Two hollow legs carry the injection frame of a die casting machine. This part is the wall that closes each leg toward the furnace.

Heights are from the floor, widths from the machine's centre line.

- The frame stands on the leg's top at 860 mm.
- The leg starts at 302 mm, beside the furnace.
- The leg's 8 mm outer skin has its inside at 397 mm. Below 139 mm it slopes in, to 357 mm at a height of 106 mm.
- A channel sill, 100 mm high and 314 to 362 mm out, ends against the part's back. A 30 mm floor plate meets its inner edge.
- The opposite wall's middle is 193 mm behind.
- If the clamp jams, a cylinder pushes each leg lengthways with 25.5 kN at 956 mm. A beam holds the leg up to 560 mm.
- Foundry floor: heat, oil and water.
- 240 a year.

The leg is a welded box, so this wall is a flat plate of S235, laser-cut to the box's section. S235 welds easily, and 240 a year need no tooling.

The jammed clamp sets the load. At the beam's top the moment is 25.5 kN × 396 mm = 10.1 kNm. Over the 193 mm between the end walls that is 52 kN in each. The plate is 15 mm thick and 95 mm wide there, so it sees 52 kN / 1425 mm² = 36 MPa.

The plate runs down to the floor, 60 mm wide at its foot. There it covers the sill's open end and gives the floor plate an edge to be welded to. Above the sill it widens along the slope of the skin. Its outer edge lies inside the skin, which laps over it.

Its top edge is faced with the leg after welding, down to 860 mm, so the frame also rests on it. A plate cut to the finished 860 mm would leave nothing to face, so this one is cut 3 mm longer, to 863 mm. The designer of the leg's other pieces is asked to let those at the top stand 3 mm higher too, so that the cut cleans the whole top.

The model, in CadQuery:

```python
"""Leg end plate. z is the height from the floor; y = 0 is the leg's start, 302 from the machine's centre line, and -y points outward."""

import math

import cadquery as cq

BASE_Y = 362
SILL_H = 100
WALL_T = 8
LEG_IN = 302
LEG_OUT = 405
LEG_Z = 860
FACING = 3  # stock on the top edge, faced off with the leg after welding
CHEEK_T = 15
LEG_KNEE = 135
LEG_W = LEG_OUT - LEG_IN

# The plate fits inside the leg's face, which tucks in to the sill
foot_y = LEG_IN - BASE_Y
tuck = math.atan2(LEG_KNEE - SILL_H, foot_y + LEG_W)
skin_y = -LEG_W + WALL_T
knee_z = LEG_KNEE + WALL_T * math.cos(tuck) / (1 + math.sin(tuck))

plate = (
    cq.Workplane("YZ")
    .polyline(
        [
            (foot_y, SILL_H),
            (foot_y + WALL_T * math.sin(tuck), SILL_H + WALL_T * math.cos(tuck)),
            (skin_y, knee_z),
            (skin_y, LEG_Z + FACING),
            (0, LEG_Z + FACING),
            (0, 0),
            (foot_y, 0),
        ]
    )
    .close()
    .extrude(CHEEK_T / 2, both=True)
    .edges("|X")
    .edges(cq.selectors.NearestToPointSelector((0, skin_y, knee_z)))
    .fillet(10)
)

result = plate
```
